- Hangs beneath a standing desk converter's top and holds the front pivot of one scissor arm.
- Datum: the pivot axis, 49 mm below the board's underside.
- Support: the front face of a 20 mm square steel crossbar that touches the board. This face is 16.5 mm behind the axis and is free for over 100 mm inboard of the lug's outer face.
- Bush: flanged, 12 mm outside, 18 mm flange 1 mm thick, pressed in from the arm's side. The arm's boss is 1.45 mm from the lug's outer face.
- The pivot screw's head is 14 mm across and 5 mm high. It lies on the inboard side and is tightened from there.
- Load: 1 kN fore and aft when the desk is carried by its top.
- The arm turns by about 46 degrees.
- 10,000 a year, for a dry office.

With the load 49 mm below the board and the support only 20 mm high, the lug must be stiff fore and aft. A flat plate would also twist, because the arm pulls on one side of it. I fold a channel from 2.5 mm S235: a web for the bush and two flanges that reach about 20 mm inboard.

It is 33 mm wide, so the rear flange lies flat on the crossbar with the pivot 16.5 mm ahead, and is welded there. The channel opens inboard, which leaves 28 mm between the flanges for the screw's head and its key.

Below the flanges the web ends in a round ear of 11.5 mm radius around the 12 mm seat. Bearing pressure there is 1,000 / (12 × 2.5) = 33 MPa.

A progressive die suits 10,000 a year. The seat is reamed after forming, and masked when the welded frame is coated.

CAD program (FreeCAD, mm):

```python
"""Pivot lug. A channel with its web's outer face on y = 0.

z = 0 is the board's underside; the pivot axis lies at x = 0, z = -49.
"""

import FreeCAD as App
import Part
from FreeCAD import Vector

THIN = 2.5
PIVOT_DROP = 49  # upper pivots below the top's underside
INNER_Y = 197
INNER_BOSS_PROUD = 3
WELD_PLAY = 0.45
PIVOT_BUSH = (10, 12, 4, 18, 1)
INNER_SEAT_Y = INNER_Y - INNER_BOSS_PROUD
LUG_Y = INNER_SEAT_Y - WELD_PLAY - PIVOT_BUSH[4]
LUG_W, LUG_IN, LUG_CORNER_R = 33, 172, 10

LUG_EAR_R = LUG_W / 2 - 2 * THIN

toe = LUG_IN - LUG_Y


def edges_at(shape, y, z):
    """Edges whose midpoint lies at the given y and z."""
    return [
        e
        for e in shape.Edges
        if abs(e.CenterOfMass.y - y) < 1e-6 and abs(e.CenterOfMass.z - z) < 1e-6
    ]


# Inside of the channel
hollow = Part.makeBox(
    LUG_W - 2 * THIN,
    -toe - THIN,
    PIVOT_DROP,
    Vector(-LUG_W / 2 + THIN, toe, -PIVOT_DROP),
)
hollow = hollow.makeFillet(THIN, edges_at(hollow, -THIN, -PIVOT_DROP / 2))

# Half-round ear below the web
ear_start = Vector(-LUG_EAR_R, 0, -PIVOT_DROP)
ear_end = Vector(LUG_EAR_R, 0, -PIVOT_DROP)
ear_arc = Part.Arc(ear_start, Vector(0, 0, -PIVOT_DROP - LUG_EAR_R), ear_end)
ear_wire = Part.Wire([ear_arc.toShape(), Part.makeLine(ear_end, ear_start)])
ear = Part.Face(ear_wire).extrude(Vector(0, -THIN, 0))

pivot_hole = Part.makeCylinder(
    PIVOT_BUSH[1] / 2, THIN, Vector(0, 0, -PIVOT_DROP), Vector(0, -1, 0)
)

lug = Part.makeBox(LUG_W, -toe, PIVOT_DROP, Vector(-LUG_W / 2, toe, -PIVOT_DROP))
lug = lug.makeFillet(2 * THIN, edges_at(lug, 0, -PIVOT_DROP / 2))
lug = lug.makeFillet(2, edges_at(lug, toe, 0))
lug = lug.makeFillet(LUG_CORNER_R, edges_at(lug, toe, -PIVOT_DROP))
lug = lug.cut(hollow).fuse(ear).removeSplitter().cut(pivot_hole)

result = lug
Part.show(result)
```
